A light toy car needs tyres that grip a smooth floor and that pupils can fit by hand. Distances are inward from the wheel's outer face.

- Rim: seat 24.2 to 24.3 mm across, from 0.4 to 9.6 mm. A rib 25.4 mm across stands on it from 4 to 6 mm and must hold the tyre.
- Rolling diameter: 29 mm, which sets the axle 14.5 mm above the floor.
- Side plate of the car: at 11.15 mm, and 0.75 mm nearer when the axle shifts. No rubbing.
- Fan blades pass close behind the rear wheels, so the outer diameter may not grow.
- Load: about 0.4 N each, at about 1 m/s, indoors.
- It should look like a car tyre with a tread.
- Yearly need: 40,000.

The tyre has to stretch over a rib and then sit tight, so it is moulded in TPE. From the 24.2 mm bore to the 25.4 mm rib the stretch is 5 %, which a thumb can manage and the material recovers from. A groove 2 mm wide inside takes the rib and stops the tyre from walking off.

At 10 mm wide it covers the rim and still clears the side plate by 0.4 mm with the axle shifted over. The wall is 2.4 mm thick, and 1.8 mm over the groove.

The tread has three rows of staggered blocks between slanted shoulder grooves, in 60 pitches. The grooves are no more than about 0.4 mm deep, so the tyre rolls almost like a plain one. They still lock it in a one-piece cavity, so a split ring forms the tread and draws aside first. The tyre can then stretch and strip off the pin that forms its bore.

CAD program (CadQuery, mm):

```python
"""Tyre. Lies about z = 0: rows of staggered blocks between two shoulders with slanted grooves."""

import cadquery as cq

TYRE_D = 29
TYRE_W = 10
SHOULDER_R = 2.2
TREAD_PITCHES = 60
TREAD_DEPTH = 0.35
TREAD_GROOVE = 0.45
TREAD_ROWS = 3  # between the shoulders
TREAD_ROW_PITCH = 1.6
SIPE_SLANT = 25
RIM_D = 24.2
RIB_D = 25.4  # the rib that keeps the tyre on
RIB_W = 2

outer, root = TYRE_D / 2, TYRE_D / 2 - TREAD_DEPTH
sipe = (
    cq.Workplane("XZ")
    .center(outer - SHOULDER_R, TREAD_ROWS * TREAD_ROW_PITCH / 2)
    .rect(2 * SHOULDER_R, TYRE_W / 2, centered=False)
    .extrude(TREAD_GROOVE / 2, both=True)
    .cut(
        cq.Workplane("XY")
        .box(2 * root, 2 * TREAD_GROOVE, TYRE_W - TREAD_DEPTH)
        .edges("|Y")
        .fillet(SHOULDER_R)
    )
)
notch = cq.Workplane("XY", origin=(outer, 0, 0)).box(
    1.5 * TREAD_DEPTH, TREAD_GROOVE, TREAD_ROW_PITCH - TREAD_GROOVE / 2
)
slanted = sipe.rotate(
    (outer - TREAD_DEPTH / 2, 0, 0), (outer - TREAD_DEPTH / 2, 0, 1), SIPE_SLANT
)
notches = [
    notch.rotate((0, 0, 0), (0, 0, 1), (row + 1) * 180 / TREAD_PITCHES)
    .translate((0, 0, (row - (TREAD_ROWS - 1) / 2) * TREAD_ROW_PITCH))
    for row in range(TREAD_ROWS)
]
pitch = cq.Compound.makeCompound(
    [tool.val() for tool in (slanted, slanted.mirror("XY"), *notches)]
)
tread = (
    cq.Workplane("XY")
    .polarArray(0, 0, 360, TREAD_PITCHES)
    .eachpoint(lambda loc: pitch.moved(loc))
)

section = (
    cq.Sketch()
    .push([((outer + RIM_D / 2) / 2, 0)])
    .rect(outer - RIM_D / 2, TYRE_W)
    .reset()
    .vertices(">X")
    .fillet(SHOULDER_R)
    .reset()
    .rect(RIB_D, RIB_W, mode="s")  # groove for the rim's rib
    .reset()
    .push([(outer, (i - TREAD_ROWS / 2) * TREAD_ROW_PITCH) for i in range(TREAD_ROWS + 1)])
    .rect(2 * TREAD_DEPTH, TREAD_GROOVE, mode="s")
    .reset()
)
tyre = (
    cq.Workplane("XZ")
    .placeSketch(section)
    .revolve(360, (0, 0, 0), (0, 1, 0))
    .cut(tread)
)

result = tyre
```
